Pulling a hand lever on a ride-on mower turns this cross shaft, which raises the mowing deck through a crank on each side. Distances are from the vehicle's centre plane. The shaft turns in two 20 mm bronze bushes, whose flanges end at 186 mm on each side, and goes in from the right. The right crank, a 4 mm plate, is welded on at 192 to 196 mm. The left crank's hub covers 196 to 222 mm, must come off again and is held by an M8 cross bolt. The lever's 12 mm rod passes crosswise through the shaft 338 mm to the right, where it also tilts sideways. Its grip is 272 mm higher and 112 mm further out, and takes 250 N. Outdoors; 100,000 a year.

To slide in through both bushes, the shaft has to be a plain 20 mm bar with nothing standing out on the left. It is sawn to 576 mm: flush with the hub on the left, and 16 mm past the lever's axis on the right.

There are two cross holes, drilled parallel. One is 8.2 mm at 209 mm on the left, for the hub's bolt. The other is 12.25 mm for the lever's rod, close enough to carry torque and free enough to let it tilt.

Beside the right crank the pull gives 250 × 272 = 68 N·m of torsion and 250 × 254 = 64 N·m of bending, together about 110 MPa. The lever's hole leaves only 3.9 mm of steel above and below it, so stress is higher there. For that reason the bar is S355, and that hole is the place to watch in a load test. It is zinc plated.

The part in CadQuery (millimetres):

```python
"""Lift shaft."""

import cadquery as cq

LINK = 4
HANDLE_Y = -338
CRANK_Y = 192

CRANK_HUB = 28, 20.25, CRANK_Y + LINK, CRANK_Y + LINK + 26
LIFT_SHAFT, HUB_BOLT_Y = (20, 0, HANDLE_Y - 16, CRANK_HUB[3]), sum(CRANK_HUB[2:]) / 2


def cross_hole(diameter, z):
    """A cutter for a round hole along x, right through the shaft."""
    return cq.Workplane("YZ").center(0, z).circle(diameter / 2).extrude(LIFT_SHAFT[0], both=True)


diameter, _, start, end = LIFT_SHAFT
shaft = (
    cq.Workplane("XY", origin=(0, 0, start))
    .circle(diameter / 2)
    .extrude(end - start)
    .cut(cross_hole(12.25, HANDLE_Y))
    .cut(cross_hole(8.2, HUB_BOLT_Y))
)

result = shaft
```
